Across each end of our research car sits a shallow electronics box, standing on edge. I need its lid, 20 a year. It is the face of the car, gets knocked and leaned on, and works in halls and dry weather.

The tray behind it is 600 mm long and 128.2 mm high over its lips. Its two end walls stand 68.8 mm out from the back. Along top and bottom it has 22 mm lips with M4 nuts, 260 mm either side of the middle and 14 mm from the back. The lid closes the front, top and bottom. It may reach 85 mm from the back.

Inside, two amplifiers centred 240 mm either side of the middle each have two fans facing the underside, with 1,640 mm² of free area a pair, 26 to 65 mm from the back. They need cool air, and a way out for it near the middle. Nothing dropped on the box from above may fall in.

The tray already has its end walls, so the lid is a plain U with two bends: 600 mm long, 130 mm high and 69 mm deep, from 1 to 70 mm from the back. It slips over the lips and clears the end walls by 0.3 mm. Four 4.5 mm holes in the skirts meet the M4 nuts, so the front stays free of screws.

I use 0.91 mm stainless sheet, laser cut, folded and polished. It has no paint to chip where people knock against it.

All the vents are in the underside, where dropped screws cannot enter. Each amplifier gets twelve front-to-back slots of 34 x 4.5 mm, together about 1,780 mm², a little more than its fans' free area. Two equal groups, centred 56 mm either side of the middle, let the air out again. The slots lie 26 to 60 mm from the back, in front of the fans.

CAD program (FreeCAD, mm):

```python
"""End box lid."""

import FreeCAD as App
import Part
from FreeCAD import Vector

Y = Vector(0, 1, 0)
SIDES = (1, -1)
T09 = 0.91
BEND_R = {T09: 1.5}
CLEAR = {4: 4.5}
END_BOX = (600, 130, 70)
LID_SCREW_Z = 14
VENT, VENT_PITCH, VENT_Z = (4.5, 34), 8, 43
AMPLIFIER_X = 240


def rounded_block(length, width, bottom, top, radius):
    """A block centred on the z axis, its two long top edges rounded."""
    block = Part.makeBox(length, width, top - bottom, Vector(-length / 2, -width / 2, bottom))
    edges = [e for e in block.Edges if abs(e.CenterOfMass.z - top) < 1e-6 and abs(e.CenterOfMass.x) < 1e-6]
    return block.makeFillet(radius, edges)


def lid_screws(box):
    """Place and outward way of the screws through a lid's skirts."""
    return [(Vector(x, s * box[1] / 2, LID_SCREW_Z), Y * s) for s in SIDES for x in (40 - box[0] / 2, box[0] / 2 - 40)]


def vent_slot(x, y, depth):
    """An upright slot centred on x and VENT_Z, running from y along +y."""
    r = VENT[0] / 2
    low, high = VENT_Z - VENT[1] / 2, VENT_Z + VENT[1] / 2
    a, b = Vector(x + r, y, low + r), Vector(x + r, y, high - r)
    c, d = Vector(x - r, y, high - r), Vector(x - r, y, low + r)
    wire = Part.Wire([
        Part.LineSegment(a, b).toShape(),
        Part.Arc(b, Vector(x, y, high), c).toShape(),
        Part.LineSegment(c, d).toShape(),
        Part.Arc(d, Vector(x, y, low), a).toShape(),
    ])
    return Part.Face(wire).extrude(Y * depth)


def case_lid(box, vents=()):
    length, width, depth = box
    outer = rounded_block(length, width, 1, depth, BEND_R[T09] + T09)
    inner = rounded_block(length + 2, width - 2 * T09, 0, depth - T09, BEND_R[T09])
    lid = outer.cut(inner)
    cuts = [Part.makeCylinder(CLEAR[4] / 2, 3, spot + way, -way) for spot, way in lid_screws(box)]
    for x in vents:
        for i in range(12):
            cuts.append(vent_slot(x + (i - 5.5) * VENT_PITCH, -width / 2 - 1, T09 + 2))
    return lid.cut(Part.makeCompound(cuts))


def make_end_box_lid():
    """Air goes in under the wheel amplifiers' fans and out in the middle, all through the underside.

    z runs out from the tray's back, y is up, and x runs along the box from its middle.
    """
    return case_lid(END_BOX, [s * x for s in SIDES for x in (AMPLIFIER_X, 7 * VENT_PITCH)])


result = make_end_box_lid()
Part.show(result)
```
